A welding robot turns about a vertical axis on a fixed gear wheel. This part holds that wheel to a 700 x 500 mm plinth. Datum: floor level on the axis, x forward, in mm.

- Floor: M16 bolts at (236, 0) and (-290, ±190).
- Wheel: end face at z 104, 66 mm spigot 3 deep, eight M8 threads 14 deep on a 54 circle, screwed from below; two 6 mm dowels on the same circle.
- Cables: 35 mm tube down the axis, turning in a 40 mm bush, 16 long, pressed into the hub from below; flat spiral, radius 185, up to z 50.
- Cable bracket: hangs from a seat at z 78 by two M5 screws, 22 apart about (-172, 46); M5 earth screw beside it at (-157, 42).
- Stop: 16 mm pin at (-134, 0), standing loose 30 deep from z 101; 23 kN sideways.
- Stand: turns above z 112 within radius 60, z 106 to radius 145, z 124 to radius 230.
- Rear connector plate: 128 x 258, opening 100 x 226, six M5.
- Closed underneath by a screwed plate.
- Load: 236 kg, 1.7 kNm overturning, 800 Nm turning.
- Spatter and dust; 1,000 a year.

The part is a drum, a connector box and bolt lugs in one, so I cast it in ductile iron. A core forms the cable room. At 1,000 a year a pattern costs less than welding this shape each time.

The drum is 428 mm across with a 13 mm wall, which leaves room around the 185 mm spiral. Six radial ribs tie the hub to the wall. They end at z 52, just above the cables.

The hub is 23 mm thick under the wheel, so a 35 mm screw reaches 12 mm into the thread. Its recess centres the wheel, and the dowels share the torque.

Overturning is worst across the line from the front bolt to one rear bolt. The other rear bolt lies 357 mm from that line and takes 1,700 / 0.357 = 4.8 kN, little for M16.

The connector face slopes at the rear, where plugs are easy to reach. Floor face, hub and the seats of stop, screws and cable bracket are machined, and the slope is only drilled and tapped; the rest stays as cast and is painted.

CAD program (FreeCAD, mm):

```python
"""Foot."""

import math
import FreeCAD as App
import Part
from FreeCAD import Vector

LEAD_IN = 0.6
STOCK = 3  # on machined faces of castings
COARSE = {3: 0.5, 4: 0.7, 5: 0.8, 6: 1, 8: 1.25, 10: 1.5, 20: 2.5}
TAP_DRILL = {3: 2.5, 4: 3.3, 5: 4.2, 6: 5, 8: 6.8, 10: 8.5, 20: 17.5}
CLEAR = {3: 3.4, 4: 4.5, 5: 5.5, 6: 6.6, 8: 9, 10: 11, 16: 18, 20: 22}
X, Y, Z = Vector(1, 0, 0), Vector(0, 1, 0), Vector(0, 0, 1)


def polar(radius, angle, about=(0, 0)):
    return about[0] + radius * math.cos(math.radians(angle)), about[1] + radius * math.sin(math.radians(angle))


def circle(diameter, count, start=0, about=(0, 0)):
    return [polar(diameter / 2, start + 360 * k / count, about) for k in range(count)]


def paired(*points):
    return [(u, side * v) for u, v in points for side in (1, -1)]


def corners(x, y):
    return paired((x, y), (-x, y))


BASE = App.Placement()
BOX_1 = App.Placement(Vector(0, 0, 42), App.Rotation(Z, 180))
AXIS = (0, 0)
SHAFT_END = 62
SHAFT_BORE = 38
SPIGOT = 66
PILOT_DEPTH = 3
HUB_WALL = 23
SHAFT_MOUTH = (40, 17)  # diameter and depth of the counterbore
OUTPUT_CIRCLE = 54
OUTPUT_DOWEL = (6, 20)
OUTPUT_SCREWS = circle(OUTPUT_CIRCLE, 8, 22.5)
STOP_PIN, STOP_DEPTH = (16, 50), 30  # soft steel: past the controller's limit it bends at 23 kN, takes up the blow and is renewed
STOP_R = 134
STOP_SEAT = 101
STOP_HOLE = STOP_PIN[0] + 0.1
FOOT_R, FOOT_UNDER, FOOT_TOP, FOOT_WALL = 214, 12, 92, 13
RIM_R, RIM_TOP = 186, 95  # the raised rim of the drum
FOOT_REAR, FOOT_WIDTH, LUG_TOP = -360, 450, 37
FLOOR_BOLTS = [(236, 0), *paired((-290, 190))]
WEDGE_WIDTH, WEDGE_TOP = 304, 178
FOOT_FACE = BOX_1.Base.z + SHAFT_END
HUB_UNDER = FOOT_FACE - HUB_WALL
SLOPE_ANGLE = 55
SLOPE = App.Placement(Vector(-311, 0, 110), App.Rotation(Y, -SLOPE_ANGLE))  # x runs up the slope
WINDOW = (100, 226)
PLATE = (128, 258)
PLATE_SCREWS = [*corners(57, 110), (57, 0), (-57, 0)]
SOLE_AT = 8.5
SOLE_SCREWS = paired(*(polar(195, angle) for angle in (18, 54, 102, 129)), (-235, 133), (-339, 75))
TIE_SCREWS = paired((-16, 11))
EARTH_SCREW = (-31, 0)
FOOT_TIE_R, FOOT_TIE_ANGLE = 194, 165
FOOT_TIE = App.Placement(Vector(*polar(FOOT_TIE_R, FOOT_TIE_ANGLE), 78), App.Rotation(Z, FOOT_TIE_ANGLE) * App.Rotation(X, 180))


def hull(circles, level, inset=0):
    """A band round circles (x, y, radius), given anticlockwise."""
    pairs = list(zip(circles, circles[1:] + circles[:1]))
    normals = [math.degrees(math.atan2(b[1] - a[1], b[0] - a[0]) - math.acos((a[2] - b[2]) / math.dist(a[:2], b[:2]))) for a, b in pairs]
    edges = []
    for k, (a, b) in enumerate(pairs):
        sweep = (normals[k] - normals[k - 1]) % 360
        edges.append(Part.makeCircle(a[2] - inset, Vector(a[0], a[1], level), Z, normals[k - 1], normals[k - 1] + sweep))
        start = Vector(*polar(a[2] - inset, normals[k], a), level)
        end = Vector(*polar(b[2] - inset, normals[k], b), level)
        edges.append(Part.LineSegment(start, end).toShape())
    return Part.Wire(edges)


def rounded(width, height, radius, at=AXIS):
    """The corner circles of a rounded rectangle."""
    return [(at[0] + x * (width / 2 - radius), at[1] + y * (height / 2 - radius), radius) for x, y in ((-1, -1), (1, -1), (1, 1), (-1, 1))]


def half_section(*points):
    """A profile (radius, z) to revolve about Z; a third number rounds that corner."""
    places = [Vector(p[0], 0, p[1]) for p in points]
    turns = []
    for k, p in enumerate(points):
        here = places[k]
        if len(p) > 2:
            before = (places[k - 1] - here).normalize()
            after = (places[(k + 1) % len(places)] - here).normalize()
            half = before.getAngle(after) / 2
            reach = p[2] / math.tan(half)
            middle = here + (before + after).normalize() * (p[2] / math.sin(half) - p[2])
            turns.append((here + before * reach, middle, here + after * reach))
        else:
            turns.append((here,))
    edges = []
    for a, b in zip(turns, turns[1:] + turns[:1]):
        if len(a) > 1:
            edges.append(Part.Arc(*a).toShape())
        edges.append(Part.LineSegment(a[-1], b[0]).toShape())
    return Part.Face(Part.Wire(edges))


def revolved(*points):
    return half_section(*points).revolve(Vector(0, 0, 0), Z, 360)


def on(plane, level, point=AXIS, flip=False):
    """The place at this point and level of a plane; flip points z the other way."""
    return plane * App.Placement(Vector(*point, level), App.Rotation(X, 180 if flip else 0))


def round_rim(solid, level, edge):
    rim = [e for e in solid.Edges if all(abs(v.Z - level) < 0.01 for v in e.Vertexes)]
    return solid.makeFillet(edge, rim)


def prism(plane, circles, start, end, draft=0, edge=0):
    """An extrusion between two levels that narrows by its draft; edge rounds its far rim."""
    inset = abs(end - start) * math.tan(math.radians(draft))
    solid = Part.makeLoft([hull(circles, start), hull(circles, end, inset)], True, True)
    if edge:
        solid = round_rim(solid, end, edge)
    return solid.transformed(plane.toMatrix())


def bosses(plane, points, radius, start, end, draft=2, edge=0):
    """Round bosses with this radius at their end."""
    length = abs(end - start)
    root = radius + length * math.tan(math.radians(draft))
    solids = []
    for p in points:
        solid = Part.makeCone(root, radius, length, Vector(*p, start), Vector(0, 0, math.copysign(1, end - start)))
        if edge:
            solid = round_rim(solid, end, edge)
        solids.append(solid.transformed(plane.toMatrix()))
    return solids


def bore(plane, points, start, *steps, edge=LEAD_IN):
    """Stepped holes: (diameter, down to level) from start, with a lead-in wherever a chamfer mill has room."""
    profile, depth, wider = [(0, 0)], 0, math.inf
    for d, level in steps:
        lead = edge if wider - d >= 12 else 0
        profile += [(d / 2 + lead, depth), (d / 2, depth + lead)] if lead else [(d / 2, depth)]
        depth, wider = abs(level - start), d
        profile.append((d / 2, depth))
    cutter = revolved(*profile, (0, depth))
    return [cutter.transformed(on(plane, start, p, flip=steps[-1][1] < start).toMatrix(), True) for p in points]


def holes(plane, points, start, *steps):
    return bore(plane, points, start, *steps, edge=0)


def tapped(plane, points, size, start, end):
    """Blind threads; the drill goes on for two and a half pitches."""
    return holes(plane, points, start, (size, end), (TAP_DRILL[size], end + math.copysign(2.5 * COARSE[size], end - start)))


def output_dowel_holes(plane, turn, count=2):
    d, floor = OUTPUT_DOWEL[0], SHAFT_END - OUTPUT_DOWEL[1] / 2 - 1
    return holes(plane, circle(OUTPUT_CIRCLE, count, turn), SHAFT_END, (d, floor), (d - 0.2, floor - 2))


def face_off(plane, level, radius=700, at=AXIS, depth=2 * STOCK):
    """Takes the stock off a cast face."""
    cutter = Part.makeCylinder(radius, abs(depth), Vector(*at, min(level, level + depth)))
    return [cutter.transformed(plane.toMatrix())]


def wedge(wall):
    """The connector box behind the drum, or the room inside it."""
    top = WEDGE_TOP - wall
    solid = prism(BASE, rounded(290 - 2 * wall, WEDGE_WIDTH - 2 * wall, 24 - wall, (FOOT_REAR + 147, 0)), FOOT_UNDER, top, 2.5)
    above = Part.makeBox(800, 800, 400, Vector(-400, -400, -wall - 4))
    solid = solid.cut(above.transformed(SLOPE.toMatrix()))
    solid = solid.cut(revolved((0, 70 - wall), (176 + wall / 2, 70 - wall), (234 + wall, 116 - wall / 2, 14 + wall), (240 + wall, 200), (0, 200)))
    # the two top edges that run along x
    rim = [
        e for e in solid.Edges
        if len(e.Vertexes) == 2
        and all(abs(v.Z - top) < 0.01 for v in e.Vertexes)
        and abs(e.Vertexes[0].Y - e.Vertexes[1].Y) < 0.01
    ]
    return solid.makeFillet(12 - wall / 2, rim)


def foot_room():
    inner = FOOT_R - FOOT_WALL
    room = revolved((0, FOOT_UNDER), (inner, FOOT_UNDER), (inner - 3, FOOT_TOP - FOOT_WALL, 8), (56, 89, 5), (52, 79), (0, 79))
    room = room.fuse(wedge(FOOT_WALL)).removeSplitter()
    for angle in range(30, 360, 60):  # ribs
        turned = App.Placement(Vector(0, 0, 0), App.Rotation(Z, angle))
        room = room.cut(prism(turned, rounded(176, 13, 5, (130, 0)), 100, 52, 2.5, 3))
    room = room.cut(bosses(FOOT_TIE, [(TIE_SCREWS[0][0], 0)], 21, -20, STOCK, 5)[0])
    room = room.cut(bosses(BASE, [(-STOP_R, 0)], 17, 96, STOP_SEAT - STOP_DEPTH - 7, 5, 3)[0])
    return room


def cast_foot():
    hub = FOOT_FACE + PILOT_DEPTH + STOCK
    foot = revolved((0, FOOT_UNDER), (FOOT_R, FOOT_UNDER), (FOOT_R - 3, RIM_TOP, 10), (RIM_R, RIM_TOP, 3), (RIM_R - 5, FOOT_TOP, 3), (54, 102, 4), (52, hub), (0, hub))
    foot = foot.multiFuse([
        wedge(0),
        prism(SLOPE, rounded(PLATE[0] + 18, PLATE[1] + 18, 19), -5, 0, SLOPE_ANGLE + 2),
        prism(BASE, rounded(145, FOOT_WIDTH, 22, (FOOT_REAR + 72.5, 0)), FOOT_UNDER, LUG_TOP, 3, 5),
        prism(BASE, [(190, 0, 48), (*FLOOR_BOLTS[0], 24)], FOOT_UNDER, LUG_TOP, 3, 4),
        *bosses(BASE, FLOOR_BOLTS, 21, FOOT_UNDER, -STOCK, 5),
        prism(BASE, rounded(160, 11, 5, (125, 0)), 88, 103, 5, 3),  # rib, which also marks the zero position of the stand's turn
        *bosses(BASE, [(-STOP_R, 0)], 19, 92, STOP_SEAT + 2, 5),
    ]).removeSplitter()
    foot = foot.cut(foot_room())
    foot = foot.cut(prism(SLOPE, rounded(*WINDOW, 12), -FOOT_WALL - 5, 10))
    return foot.multiFuse([
        *bosses(BASE, SOLE_SCREWS, 8, FOOT_UNDER, SOLE_AT - 2, 5),
        *bosses(BASE, SOLE_SCREWS, 8, FOOT_UNDER, FOOT_UNDER + 14, 3, 2),
    ]).removeSplitter()


part = cast_foot()
for cutters in (
    face_off(BASE, 0, depth=-STOCK),
    face_off(BASE, FOOT_FACE + PILOT_DEPTH, 60),
    bore(BASE, [AXIS], FOOT_FACE + PILOT_DEPTH, (SPIGOT, FOOT_FACE), (SHAFT_BORE, 70)),
    bore(BASE, [AXIS], HUB_UNDER - 2 * STOCK, (72, HUB_UNDER), (SHAFT_MOUTH[0], HUB_UNDER + SHAFT_MOUTH[1])),
    holes(BASE, OUTPUT_SCREWS, 70, (CLEAR[8], FOOT_FACE)),
    holes(BASE, FLOOR_BOLTS, LUG_TOP, (34, LUG_TOP - 2), (CLEAR[16], 0)),
    holes(BASE, [(-STOP_R, 0)], STOP_SEAT + 2, (30, STOP_SEAT)),
    bore(BASE, [(-STOP_R, 0)], STOP_SEAT, (STOP_HOLE, STOP_SEAT - STOP_DEPTH), (STOP_PIN[0] - 0.5, STOP_SEAT - STOP_DEPTH - 2)),
    output_dowel_holes(BOX_1, 0),
    tapped(SLOPE, PLATE_SCREWS, 5, 0, -11),
    holes(BASE, SOLE_SCREWS, SOLE_AT - 2, (19, SOLE_AT)),
    tapped(BASE, SOLE_SCREWS, 5, SOLE_AT, SOLE_AT + 10),
    face_off(FOOT_TIE, 0, 24, (TIE_SCREWS[0][0], 0), 4 * STOCK),
    tapped(FOOT_TIE, [*TIE_SCREWS, EARTH_SCREW], 5, 0, -10),
):
    part = part.cut(cutters)

result = part.removeSplitter()
Part.show(result)
```
